Design the fixed core of a drone's outrunner motor, the piece that carries both stator and shaft bearings. z = 0 is the top of the housing it stands on.

Four M4 countersunk screws come up through that housing on a 42 mm circle and reach z = 7. The bearings are 12 x 28 x 8 mm. The upper one must end flush at z = 30, where the rotor's boss meets its inner ring. Below the lower one hang a retaining washer and screw head, 4.75 mm in all. The stator has a 36 mm bore and is 24 mm high; its coils hang 2.5 mm below it from 60 mm diameter outward.

At full throttle the shaft pulls upward with 172 N, and the stator reacts 6.5 N m. Spray mist is drawn through. 3,200 a year.

Bearings and stator must share one axis, and turning gives that. The base is turned from 6061-T6 bar, its flange tapped in a jig, and then anodised with the fits masked.

The flange is 7.5 mm thick, so screws that reach z = 7 stop short of the stator standing on it. At 50 mm across it stays 5 mm inside the coils.

Above it a 36 mm hub carries the stator, which is bonded on. Over some 22 mm of height, 6.5 N m makes only about 0.15 MPa of shear in the adhesive.

The lower bearing sits at z = 7 to 15, which leaves room for the washer and screw head below. The shaft pulls it up against a shoulder, where the bore narrows from 28 to 24 mm, so lift never depends on the press fit. The upper bearing has its own shoulder at z = 22.

CAD program (build123d, mm):

```python
"""Motor base."""

import math
from collections import namedtuple
from build123d import *

UP = (0, 0, 1)
PITCH = {2.5: 0.45, 3: 0.5, 4: 0.7, 5: 0.8, 6: 1, 10: 1.5}  # ISO metric coarse
Drilled = namedtuple("Drilled", "at along d depth tap tap_depth sink", defaults=(0, 0, 0))


def sin(degrees):
    return math.sin(math.radians(degrees))


def cos(degrees):
    return math.cos(math.radians(degrees))


def tapped(at, along, size, length):
    """A tapped hole, drilled three pitches deeper than its thread."""
    return Drilled(at, along, round(size - PITCH[size], 2), round(length + 3 * PITCH[size], 1), size, length)


def drill(holes):
    """Cuts the holes from the part that is being built."""
    tools = []
    for hole in holes:
        mouth = Plane(origin=hole.at, z_dir=hole.along)
        steps = [(hole.tap / 2, 0), (hole.tap / 2, hole.tap_depth), (hole.d / 2, hole.tap_depth)] if hole.tap else [(hole.d / 2, 0)]
        if hole.sink:
            steps = [(hole.sink / 2, 0), (hole.d / 2, (hole.sink - hole.d) / 2)]
        section = Face(Wire.make_polygon([(r, 0, z) for r, z in [(0, 0), *steps, (hole.d / 2, hole.depth), (0, hole.depth)]]))
        tools.append(mouth * Solid.revolve(section, 360, Axis.Z))
    add(tools, mode=Mode.SUBTRACT)


def outline(corners, inset=0.0):
    """A face through corners (x, y) or (x, y, radius), drawn smaller all round by inset."""
    points = [Vector(*corner[:2]) for corner in corners]
    hand = math.copysign(1, sum(points[k - 1].cross(points[k]).Z for k in range(len(points))))
    arcs = []
    for k, corner in enumerate(corners):
        before, after = (points[k] - points[k - 1]).normalized(), (points[(k + 1) % len(points)] - points[k]).normalized()
        turn = math.atan2(before.cross(after).Z, before.dot(after))
        inward, convex = Vector(0, 0, hand).cross(before + after).normalized(), math.copysign(1, turn * hand)
        point = points[k] + inward * (inset / math.cos(turn / 2))
        radius = corner[2] - inset * convex if len(corner) > 2 and corner[2] else 0
        leg, crown = radius * abs(math.tan(turn / 2)), convex * radius * (1 / math.cos(turn / 2) - 1)
        arcs.append((point - before * leg, point + inward * crown, point + after * leg) if radius > 0 else (point,))
    edges = []
    for k, arc in enumerate(arcs):
        edges.append(Edge.make_line(arcs[k - 1][-1], arc[0]))
        if len(arc) > 1:
            edges.append(Edge.make_three_point_arc(*arc))
    face = Face(Wire(edges))
    return face if face.normal_at().Z > 0 else -face


def turned(profile, mode=Mode.ADD):
    """Revolves corners (radius, z) about z."""
    revolve(Plane.XZ * outline(profile), Axis.Z, mode=mode)


def on_circle(d, count, start=0):
    return [(d / 2 * cos(start + 360 * k / count), d / 2 * sin(start + 360 * k / count)) for k in range(count)]


MOTOR_SCREWS = on_circle(42, 4, 45)
BEARING_D = 28
BEARING_W = 8
SEAT_D = BEARING_D - 0.02  # N7
FLANGE_D, FLANGE_H, HUB_D, HUB_H, HUB_BORE = 50, 7.5, 36, 30, 24
LOWER_BEARING, UPPER_BEARING = 7, HUB_H - BEARING_W
BASE_HOLES = [tapped((x, y, 0), UP, 4, FLANGE_H + 1.5) for x, y in MOTOR_SCREWS]

seat, bore, shoulder = SEAT_D / 2, HUB_BORE / 2, LOWER_BEARING + BEARING_W
with BuildPart() as base:
    turned([(seat + 0.5, 0), (FLANGE_D / 2, 0), (FLANGE_D / 2, FLANGE_H), (HUB_D / 2, FLANGE_H), (HUB_D / 2, HUB_H - 0.5), (HUB_D / 2 - 0.5, HUB_H),
            (seat + 0.5, HUB_H),
            (seat, HUB_H - 0.5), (seat, UPPER_BEARING), (bore, UPPER_BEARING), (bore, shoulder), (seat, shoulder), (seat, 0.5)])
    drill(BASE_HOLES)

result = base.part
```
